Between a slotted aluminium plate and the first bearing of a track's idler wheel there is a 5 mm gap, and this piece fills it. A 17 mm axle passes through; the slot is 17.3 mm wide, or 17.9 at the plate's faces, where its edges are broken by 0.3 mm, and runs on well past the axle to both sides, since the axle slides in it to tension the track. The bearing is 17 x 40 x 12, and its inner ring is about 24 mm across at the face; nothing may touch the shields outside that. An M12 nut at the axle's end clamps bearing, piece and plate together and so holds the setting, in mud and water. Four hundred a year.

The two ends want different diameters. The plate has metal only above and below the slot, so that face should be wide; the bearing face must stay inside the inner ring.

At 26 mm the collar bears on about 105 mm² of plate beside the slot's broken edges. At 22 mm it would be 36 mm², and the nut would dent the aluminium far sooner. So the collar is 26 mm across for 4 mm of its length and steps down to 22 for the last millimetre, which touches only the ring that stands still.

The bore is 17.1 mm, free to slide on the axle. Free-cutting steel takes the clamping and turns quickly from bar; zinc keeps off rust.

The model, in build123d:

```python
"""Idler collar."""

from functools import cache
from math import atan2, cos, degrees, radians, sin
from build123d import *

def polar(start, length, angle):
    return (start[0] + length * cos(radians(angle)), start[1] + length * sin(radians(angle)))


def heading(a, b):
    return degrees(atan2(b[1] - a[1], b[0] - a[0]))


SPACER = 5
IDLER_BEARING = (17, 40, 12)
IDLER_AXLE_D = 26
IDLER_SPACER_D = 22


def turned(*points):
    """Half section of a round piece about z, through (r, z) or (r, z, chamfer)."""
    corners = []
    for before, p, after in zip([points[-1], *points], points, [*points[1:], points[0]]):
        corners += [polar(p, p[2], heading(p, q)) for q in (before, after)] if len(p) == 3 else [p]
    with BuildSketch(Plane.XZ) as section:
        with BuildLine():
            Polyline(*corners, close=True)
        make_face()
    return section.sketch


@cache
def make_idler_collar():  # its wide face bridges the side plate's slot
    bore = IDLER_BEARING[0] / 2 + 0.05
    with BuildPart() as collar:
        revolve(turned((bore, 0), (IDLER_AXLE_D / 2, 0), (IDLER_AXLE_D / 2, SPACER - 1), (IDLER_SPACER_D / 2, SPACER - 1), (IDLER_SPACER_D / 2, SPACER), (bore, SPACER)))
    return collar.part


result = make_idler_collar()
```
